Eighteen cables and hoses pass through the hollow input shaft of a robot's waist reducer. The shaft spins at up to 6,000 rpm, and the lines must never touch it. Design the liner that stands between them.

- It belongs to the shoulder casting, which turns slowly, ±240°, and twists the lines.
- Seat in the casting: a recess 48 mm across and 3 deep. The reducer's case, with a 44.1 hole, is then bolted flat over it.
- From that face the hollow shaft runs 66 mm on, with a bore of 34.
- The squared diameters of the lines add up to 343 mm²; they should fill no more than 40 % of the bore.
- The lines are greased, and rub at both mouths.
- 1,500 a year.

Room is short in both directions: the lines need at least 29.3 mm of bore at 40 % fill, and the shaft allows 34 outside. I choose a tube of 31 inside and 33 outside. The fill is 36 %, and 0.5 mm stays free all round to the spinning shaft.

The tube reaches 70 mm from the case's face, 4 past the shaft's end, so no line can lie against the turning edge. The lines bend away at both mouths and twist over them. A plain flare would end in a sharp corner, of about 104° at the free mouth, which would wear into the lines. So the free mouth has a radius of 0.8 instead, which leaves 0.2 of the 1 mm wall. At the casting the rim gives room for a flare 2 wide, with a radius of 1 on its edge and on the two bends inside it. Both mouths are polished after turning.

A rim 3 thick is pressed into the recess with 0.05 of interference. It is wider than the hole in the reducer's case, which shuts it in, so it needs no screws and can't creep out.

With a wall of only 1 mm, it is turned from hollow 6061 bar, which saves boring out a solid one.

The model, in OpenSCAD:

```openscad
// J1 cable sleeve.

$fn = 180;

bore = 31;
outside = 33;
flange = 48;
length = 73;
SLEEVE_RIM = 3;
RIM_PRESS = 0.05;
edge = 0.3;

function unit(v) = v / norm(v);

// The points of an arc of radius r that rounds the corner "here" of a counterclockwise outline.
function arc(before, here, after, r, steps = 12) =
    let (
        a = unit(before - here),
        b = unit(after - here),
        half = acos(a * b) / 2,
        centre = here + unit(a + b) * r / sin(half),
        first = here + a * r / tan(half) - centre,
        start = atan2(first.y, first.x),
        sweep = 180 - 2 * half
    )
    [for (i = [0 : steps])
        let (angle = start + sweep * i / steps)
        centre + r * [cos(angle), sin(angle)]];

function xy(corner) = [corner.x, corner.y];

// A polygon through (x, y) or (x, y, radius) corners.
module rounded(corners) {
    n = len(corners);
    polygon([for (i = [0 : n - 1])
        let (here = corners[i])
        each len(here) == 3
            ? arc(xy(corners[(i + n - 1) % n]), xy(here), xy(corners[(i + 1) % n]), here[2])
            : [here]]);
}

// Keeps the loom off a reducer's hollow shaft; its rim is pressed into the link,
// and the reducer's case holds it flat. The free mouth is rounded and the other
// flared; both are polished, since the lines twist over them.
module cable_sleeve_profile() {
    top = length - SLEEVE_RIM;
    r = bore / 2;
    rim = (flange + RIM_PRESS) / 2;

    rounded([
        // the rim, with its outer corners chamfered
        [rim - edge, -SLEEVE_RIM],
        [rim, -SLEEVE_RIM + edge],
        [rim, -edge],
        [rim - edge, 0],
        [outside / 2, 0],
        [outside / 2, top],
        // the mouths, with the radius of each corner
        [r, top, 0.8],
        [r, 0, 1],
        [r + 0.6, -1.8, 1],
        [r + 2, -SLEEVE_RIM, 1]
    ]);
}

rotate_extrude()
    cable_sleeve_profile();
```
